- Sets a finger's knuckle drive on the fork that spreads the finger; robot hand, indoors.
- 300 a year.
- Datum: knuckle axis along x, y to the hand's back, z to the fingertip.
- Drive: 19.6 wide (x), 16.4 high (z), lying from y -8.2 to 20.6. Its rear face has M1.6 threads at x, z = ±6.4, a rib 8.8 (z) by 15.2 (x) by 0.5 high, and a socket at x -5.7.
- Fork: flat at z -12.2, centred on y 4. It has a groove for a rib 8.8 (x) by 15.2 (y) by 0.5; its M1.6 screws, at x ±6.4, y 4 ± 6.4, reach 2.6 mm out.
- A rear cap puts 1 mm under the heads of M1.6 x 6 screws, which need 2.5 mm of thread in the drive.
- A 1.7 mm lead comes up from the fork behind y 6 and goes to the socket.
- Load: 0.8 N m about x, with 27 N at the fingertip.

The drive's threads are in its rear face and the fork is below it, so the bracket is an L. It is milled from 7075 and anodised.

The floor fills the 4 mm between fork and drive, and is tapped right through for the fork's screws. At the fork, the load is 0.8 N m + 27 N x 12.2 mm = 1.13 N m, or about 88 N on a pair of screws 12.8 mm from the other.

The upright is 2.4 mm thick. With 1 mm of cap, a 6 mm screw keeps 2.6 mm in the drive.

The floor sets the drive's height. The upright's groove therefore only clears the drive's rib, with 1 mm to spare, so that the two do not fight. Below, a close rib sets the bracket on the fork.

The floor flares from 16.4 mm wide at the fork to the drive's 19.6. A channel in it leads the wires back to a well in the upright, which turns toward the socket.

CAD program (CadQuery, mm):

```python
"""Knuckle bracket. Lays the knuckle module on the spread fork. Origin on the knuckle axis, axes as the finger's."""

import cadquery as cq

WIDTH, DEPTH, BASE = 19.6, 16.4, 20.6
SIDE, NOSE_R = WIDTH / 2, DEPTH / 2
EDGE = 0.8
CORNER_R = 1.6
WALL = 0.8
SCREW_SQUARE = 12.8
KEY, KEY_H, KEY_PLAY = (8.8, 15.2), 0.5, (0.03, 0.2, 0.1)  # the rib between the four screws sets the bracket on the fork
PLUG_SLOT = 5.6
M16_D, M16_CLEAR = 1.6, 1.8
KNUCKLE_FLOOR = 4
KNUCKLE_UPRIGHT = 2.4
WELL = 6.8
WELL_REACH = 8
WELL_START = 17.6
ROOT_Y = 4


def symmetric(corners):
    """Corners right of the Y axis, followed by their mirror images."""
    return corners + [(-c[0], c[1]) for c in reversed(corners)]


KEY_DEPTH = KEY_H + KEY_PLAY[2]
KNUCKLE_UNDER, KNUCKLE_REAR = -NOSE_R - KNUCKLE_FLOOR, BASE + KNUCKLE_UPRIGHT
KNUCKLE_FLARE, KNUCKLE_FLARE_R = SIDE - NOSE_R, 3
KNUCKLE_KEYWAY = ((1, 1), 2.6)  # only clears the rib: the floor sets the module


def knuckle_well():
    """The way for the lead, from the floor's channel up to the module's socket."""
    floor, edge = KNUCKLE_UNDER + WALL, WELL / 2
    corners = [(edge, floor), (edge, edge), (-WELL_REACH, edge), (-WELL_REACH, -edge), (-edge, -edge), (-edge, floor)]
    return (
        cq.Workplane("XZ", origin=(0, WELL_START, 0))
        .polyline(corners).close()
        .extrude(WELL_START - KNUCKLE_REAR)
        .edges("|Y and (<X or <Z)").fillet(CORNER_R)
        .edges("|Y and >X and >Z").fillet(3)
        .edges(cq.selectors.NearestToPointSelector((-edge, (WELL_START + KNUCKLE_REAR) / 2, -edge))).fillet(1)
    )


nose = ROOT_Y - SIDE
half = [(NOSE_R, KNUCKLE_UNDER), (NOSE_R, -NOSE_R - KNUCKLE_FLARE), (SIDE, -NOSE_R), (SIDE, NOSE_R - EDGE), (SIDE - EDGE, NOSE_R)]
free = [(nose, -NOSE_R - KNUCKLE_FLARE), (nose + KNUCKLE_FLARE, -NOSE_R), (BASE, -NOSE_R), (BASE, NOSE_R), (nose, NOSE_R)]

bracket = (
    cq.Workplane("XZ", origin=(0, nose, 0))
    .polyline(symmetric(half)).close()
    .extrude(nose - KNUCKLE_REAR)
    .edges("|Y").edges(">>Z[1]").fillet(KNUCKLE_FLARE_R)
)
bracket = bracket.cut(cq.Workplane("YZ").polyline(free).close().extrude(SIDE, both=True))

key = (
    cq.Workplane("XY")
    .box(KEY[0], KEY[1], KEY_H, centered=(True, True, False))
    .edges("|Z").fillet(CORNER_R)
    .translate((0, ROOT_Y, KNUCKLE_UNDER - KEY_H))
)
bracket = bracket.union(key)

play, radius = KNUCKLE_KEYWAY
keyway = (
    cq.Workplane("XY")
    .box(KEY[1] + play[1], KEY_DEPTH, KEY[0] + play[0], centered=(True, False, True))
    .edges("|Y").fillet(radius)
    .translate((0, BASE, 0))
)
bracket = bracket.cut(keyway)

for end, floor in ((ROOT_Y + SIDE - WALL, KNUCKLE_UNDER - KEY_H), (BASE - 0.2, KNUCKLE_UNDER + WALL)):
    slot = (
        cq.Workplane("XY")
        .box(PLUG_SLOT, end - ROOT_Y - 2, -NOSE_R - floor, centered=(True, False, False))
        .edges("|Z").fillet(2.1)
        .translate((0, ROOT_Y + 2, floor))
    )
    bracket = bracket.cut(slot)

bracket = bracket.cut(knuckle_well())

floor_holes = (
    cq.Workplane("XY", origin=(0, ROOT_Y, KNUCKLE_UNDER))
    .rarray(SCREW_SQUARE, SCREW_SQUARE, 2, 2)
    .circle(M16_D / 2)
    .extrude(KNUCKLE_FLOOR)
)
upright_holes = (
    cq.Workplane("XZ", origin=(0, BASE, 0))
    .rarray(SCREW_SQUARE, SCREW_SQUARE, 2, 2)
    .circle(M16_CLEAR / 2)
    .extrude(-KNUCKLE_UPRIGHT)
)
result = bracket.cut(floor_holes).cut(upright_holes)
```
